- Fixes an underwater thruster to a boat's flat plate.
- It grips the pod, a plain aluminium tube 53.9 mm across with a motor stator shrunk inside. The 40 mm length over the stator is the stiffest place to grip.
- The pod's axis lies 65 mm above the plate.
- The plate takes four M5 bolts, 30 mm apart across the axis and 20 mm along it.
- The thruster is complete when this goes on, so it slides over the nose, which is no wider than the tube.
- Loads: 98 N along the axis, either way, and 2.5 N m about it at starting.
- The stator's heat leaves through the tube, so don't insulate it.
- Sea water; 500 a year; no dedicated tooling.

Thrust tips the bracket along the axis and motor torque bends it across, so I want one solid piece with a web between ring and foot. It is milled from 6061 billet and anodised. The metal also lets the stator's heat through.

The ring is bored 54 mm, slides over the tube and is 3.5 mm thick. At 30 mm long it stays over the stator. A 4 mm slit, cut last so the bore stays round during machining, is closed by two M4 bolts, 16 mm apart.

The web is 6 mm thick and runs the full 30 mm. Thrust gives 98 × 60.5 / 900 = 6.6 MPa at the foot, and 2.5 N m across it gives 2,500 / 180 = 14 MPa. Fillets of 8 and 5 mm ease it into ring and foot.

The foot is 42 x 30 mm and 4.5 mm thick, with 5.2 mm holes. The web's fillets end 8 mm from the centre, so M5 washers lie flat.

The part in CadQuery (millimetres):

```python
"""Clamp bracket."""

import cadquery as cq

AXIS_H = 65  # foot to shaft
CLAMP_L = 30
CLAMP_D, CLAMP_BORE, SLIT = 61, 54, 4
EARS_W, EARS_TOP, EAR_BLEND = 13, 40, 5
WEB_T, NECK_BLEND, FOOT_BLEND = 6, 8, 5
FOOT_W, FOOT_T, CORNER_R, CLAMP_EDGE = 42, 4.5, 0.8, 0.4
FOOT_HOLE_D, FOOT_HOLES_X, FOOT_HOLES_Y = 5.2, 30, 20  # for M5
BOLT_H = 34
BOLT_PITCH = 16
BOLT_HOLE_D = 4.5
BOLT_SEAT_D = 9
BASE = (True, False, True)  # boxes stand on y = 0


def corners(body, x, low, high):
    """The edges along the pod at x on either side, between two heights."""
    return body.edges("|Z").filter(
        lambda e: abs(abs(e.Center().x) - x) < 0.01 and low < e.Center().y < high
    )


def bracket_body():
    """The bracket before it is bored and slit; the origin is on the pod's axis and the foot is at -y."""
    ears = cq.Workplane("XY").box(EARS_W, EARS_TOP, CLAMP_L, centered=BASE)
    web = cq.Workplane("XY", origin=(0, -AXIS_H, 0)).box(WEB_T, AXIS_H, CLAMP_L, centered=BASE)
    foot = cq.Workplane("XY", origin=(0, -AXIS_H, 0)).box(FOOT_W, FOOT_T, CLAMP_L, centered=BASE)
    body = (
        cq.Workplane("XY")
        .circle(CLAMP_D / 2)
        .extrude(CLAMP_L / 2, both=True)
        .union(ears)
        .union(web)
        .union(foot)
    )
    body = corners(body, EARS_W / 2, 0, CLAMP_D / 2).fillet(EAR_BLEND)
    body = corners(body, WEB_T / 2, -CLAMP_D / 2, 0).fillet(NECK_BLEND)
    body = corners(body, WEB_T / 2, -AXIS_H, FOOT_T + 1 - AXIS_H).fillet(FOOT_BLEND)
    return (
        corners(body, FOOT_W / 2, -AXIS_H - 1, -CLAMP_D / 2)
        .add(corners(body, EARS_W / 2, EARS_TOP - 1, EARS_TOP + 1))
        .fillet(CORNER_R)
    )


bracket = (
    bracket_body()
    .faces(">Z")
    .workplane(origin=(0, 0, 0))
    .hole(CLAMP_BORE)
    .faces("|Z")
    .edges()
    .chamfer(CLAMP_EDGE)
)

for side in (-1, 1):
    seats = (
        cq.Workplane("YZ", origin=(side * EARS_W / 2, BOLT_H, 0))
        .rarray(1, BOLT_PITCH, 1, 2)
        .circle(BOLT_SEAT_D / 2)
        .extrude(side * CLAMP_D / 2)
    )
    bracket = bracket.cut(seats)

bolt_holes = (
    cq.Workplane("YZ", origin=(0, BOLT_H, 0))
    .rarray(1, BOLT_PITCH, 1, 2)
    .circle(BOLT_HOLE_D / 2)
    .extrude(EARS_W / 2, both=True)
)
foot_holes = (
    cq.Workplane("XZ", origin=(0, -AXIS_H, 0))
    .rarray(FOOT_HOLES_X, FOOT_HOLES_Y, 2, 2)
    .circle(FOOT_HOLE_D / 2)
    .extrude(-FOOT_T)
)
slit = cq.Workplane("XY").box(SLIT, EARS_TOP, CLAMP_L, centered=BASE)

result = bracket.cut(bolt_holes).cut(foot_holes).cut(slit)
```
